A coolant heater has to be held beside the battery tray of a generator set. Please design what carries it.

Datum: the bottom edge of the tray's back; x along the tray, y away from it, z up.
- Tray back: upright 3 mm steel at y = 0, from z = 0 to 70, long in x.
- A 5 mm steel gusset stands on edge at x = 10. Its top edge is at z = 0 and runs out to y = 290.
- Heater foot: flat, facing away from the tray, at y = 290. Two M8 bolts at (x, z) = (−30, 163) and (49, 174); the slope is intended.
- The heater's axis passes y = 235, z = 236. With coolant it weighs about 5 kg.

Allow 3 g in any direction during transport. The bolts are put in from the tray's side, and nobody can reach behind the foot. Splashes of coolant and battery acid are possible. We build 400 sets a year, one heater each.

The bolts can be reached from one side only, so the bracket itself must hold the threads. That sets the plate: 6 mm S235 gives an M8 nearly five turns.

One strip, 130 wide, is laser cut and folded twice into a U with unequal legs. The short leg, 68 high, lies flat against the tray's back. The base rests on the gusset all the way out. The tall leg rises to z = 203 and presents its inner face at y = 290. Welds at tray and gusset hold it, and paint covers all but the threads.

Sideways shock is the worst case: 5 × 9.81 × 3 = 147 N, acting 230 mm above the base. That is 34 N m on a section modulus of 130 × 6² / 6 = 780 mm³, or 43 MPa.

The two holes follow the heater's slope, so the bracket's own edges can stay square. Inside bend radius is 8.

The model, in OpenSCAD:

```openscad
// Heater bracket. Reaches from the battery tray to the coolant heater, on a gusset of its own
// Drawn in the generator set's coordinates: the brief's datum lies at x = 900, y = -565, z = 172, with its axes the same way.

$fn = 96;

RAIL_R = 8;
TRAY_FLOOR = 175;
TRAY_BACK = -565;
TRAY_T = 3;
HEATER = [900, -330, 408];
HEATER_TILT = -8;
HEATER_BRACKET_Y = -275;
BRACKET_T = 6;
HEATER_BOLTS = [[-40, -68], [40, -68]];  // x and z on the heater's foot
HEATER_HOLE_D = 8;

BRACKET_BOTTOM = TRAY_FLOOR - TRAY_T;
BRACKET_FRONT = HEATER_BRACKET_Y + BRACKET_T;
BACK_TOP = 240;
FRONT_TOP = 375;
START = HEATER[0] - 55;
END = HEATER[0] + 75;
eps = 0.1;

// A trough in y and z with bottom corners of radius r, all radii about the same bend centres.
module trough(r, top) {
    bend = RAIL_R + BRACKET_T;
    y0 = TRAY_BACK + bend;
    y1 = BRACKET_FRONT - bend;
    hull() {
        for (y = [y0, y1])
            translate([y, BRACKET_BOTTOM + bend]) circle(r);
        translate([y0 - r, top - 1]) square([y1 - y0 + 2 * r, 1]);
    }
}

// Sheet bent up at the tray's back and at the heater; RAIL_R is the inside radius.
module folded_profile() {
    difference() {
        trough(RAIL_R + BRACKET_T, FRONT_TOP);
        trough(RAIL_R, FRONT_TOP + eps);
        translate([TRAY_BACK - eps, BACK_TOP])
            square([BRACKET_T + 10, FRONT_TOP - BACK_TOP + eps]);
    }
}

module heater_holes() {
    for (p = HEATER_BOLTS)
        translate([HEATER[0], BRACKET_FRONT + eps, HEATER[2]])
            rotate([0, HEATER_TILT, 0])
                translate([p[0], 0, p[1]])
                    rotate([90, 0, 0])
                        cylinder(d = HEATER_HOLE_D, h = BRACKET_T + 2 * eps);
}

difference() {
    translate([START, 0, 0])
        rotate([90, 0, 90])
            linear_extrude(END - START) folded_profile();
    heater_holes();
}
```
